Planet gear for the first stage of a robot joint's reducer; 6,000 a year.

It meshes with a 12-tooth sun (profile shift +0.3) inside and an 84-tooth ring (profile shift -0.3, which moves its teeth 0.12 mm inward) outside, both module 0.4 and 20° pressure angle, at a standard centre distance of 9.6 mm with 0.06 mm backlash. The mating teeth overlap it for 6.3 mm, centred close to its middle plane. It turns on a 4 mm hardened pin through a bare needle cage, 4 × 7 × 7 mm, which has no outer ring. A thrust washer of 8 mm diameter lies at each end, with 7.4 mm between them. At peak the sun and the ring each push with 0.28 kN, so the pin takes 0.56 kN. The gear turns on its pin at up to 840 rpm, in grease that stays for life.

The needles run directly in the gear, so its bore is a bearing race and decides the material. 100Cr6 hardened through gives a race and teeth in one piece; a case thin enough for 0.4 module teeth would not carry the needles.

The centre distance leaves 36 teeth: 0.4 × (12 + 36) / 2 = 9.6 mm. A shift of -0.3 answers the sun's. The teeth are 6 mm wide and 14.96 mm over their tips. They are hobbed before hardening and not ground afterwards; only the bore is ground, to 7.01 mm. About 3 mm of steel remains between race and tooth roots.

The hub is 7.2 mm long, wider than the teeth, so it covers the whole needle cage and has 0.2 mm of end play between the washers. It tapers to 8.8 mm at its ends, which still covers the 8 mm washers.

CAD program (build123d, mm):

```python
"""Input planet."""

import math
from collections import namedtuple
from build123d import *

EDGE = 0.2
Ring = namedtuple("Ring", "bore d width")
Stage = namedtuple("Stage", "module sun planet ring face backlash needles race_d washer hub_d pin_l spline_d spline_bore")
INPUT = Stage(0.4, 12, 36, 84, 6, 0.06, Ring(4, 7, 7), 7.01, Ring(4.1, 8, 0.3), 10, 11.8, 5.3, 4.3)  # race G6, for pins h5
SHIFT = 0.3
PRESSURE_ANGLE = 20
END_PLAY = 0.2


def polar(radius, angle):
    return radius * math.cos(math.radians(angle)), radius * math.sin(math.radians(angle))


def level(z):
    return Plane.XY.offset(z)


def corners(profile):
    """The (radius, z) corners of a turned profile given as (diameter, z) or (diameter, z, chamfer)."""
    points, out = [(d / 2, z) for d, z, *_ in profile], []
    for k, (here, (_, _, *size)) in enumerate(zip(points, profile)):
        for other in (points[k - 1], points[(k + 1) % len(points)]) if size else ():
            out.append(tuple(a + (b - a) * size[0] / math.dist(here, other) for a, b in zip(here, other)))
        if not size:
            out.append(here)
    return out


def half_section(profile):
    with BuildSketch(Plane.XZ) as section:
        with BuildLine():
            Polyline(corners(profile), close=True)
        make_face()
    return section.sketch


def toothed(module, teeth, shift, thinning, radii, first=0):
    """Involute teeth. radii: bottom of the gap, start and end of the flank, top of the tooth."""
    alpha = math.radians(PRESSURE_ANGLE)
    base = module * teeth / 2 * math.cos(alpha)
    bottom, start, end, top = radii

    def half_angle(r):
        roll = math.acos(min(base / r, 1))
        thickness = math.pi / 2 + 2 * shift * math.tan(alpha) - thinning / module
        return math.degrees(thickness / teeth + math.tan(alpha) - alpha - math.tan(roll) + roll)

    with BuildSketch() as outline:
        with BuildLine():
            for k in range(teeth):
                middle, step = first + k * 360 / teeth, 360 / teeth
                rise, fall = ([polar(r, middle + side * half_angle(r)) for r in (start, (start + end) / 2, end)] for side in (-1, 1))
                ThreePointArc(*rise)
                ThreePointArc(rise[-1], polar(top, middle), fall[-1])
                ThreePointArc(*fall[::-1])
                ThreePointArc(fall[0], polar(bottom, middle + step / 2), polar(start, middle + step - half_angle(start)))
        make_face()
    return outline.sketch


def tip_d(stage, teeth, shift):
    return stage.module * (teeth + 2 + 2 * shift)


def gear_outline(stage, teeth, shift):
    radii = [stage.module * (teeth / 2 + shift + height) for height in (-1.25, -1, 1, 1)]
    return toothed(stage.module, teeth, shift, stage.backlash / 2, radii)


def planet_profile(stage):
    """The blank, about its middle plane. Its hub is as wide as the needle cage and its end play."""
    tip, rim, hub = tip_d(stage, stage.planet, -SHIFT), stage.face / 2, (stage.needles.width + END_PLAY) / 2
    inner = stage.hub_d - 2 * abs(rim - hub)
    side = [(stage.race_d, hub, EDGE), (inner, hub), (stage.hub_d, rim), (tip, rim, EDGE)]
    return [(d, -z, *size) for d, z, *size in side] + side[::-1]


def tooth_gaps(stage, teeth, shift):
    teeth_outline = gear_outline(stage, teeth, shift)
    with BuildSketch() as gaps:
        Circle(tip_d(stage, teeth, shift))
        add(teeth_outline, mode=Mode.SUBTRACT)
    return gaps.sketch


stage = INPUT

with BuildPart() as gear:
    revolve(half_section(planet_profile(stage)), Axis.Z)
    extrude(level(-stage.face) * tooth_gaps(stage, stage.planet, -SHIFT), 2 * stage.face, mode=Mode.SUBTRACT)

result = gear.part
```
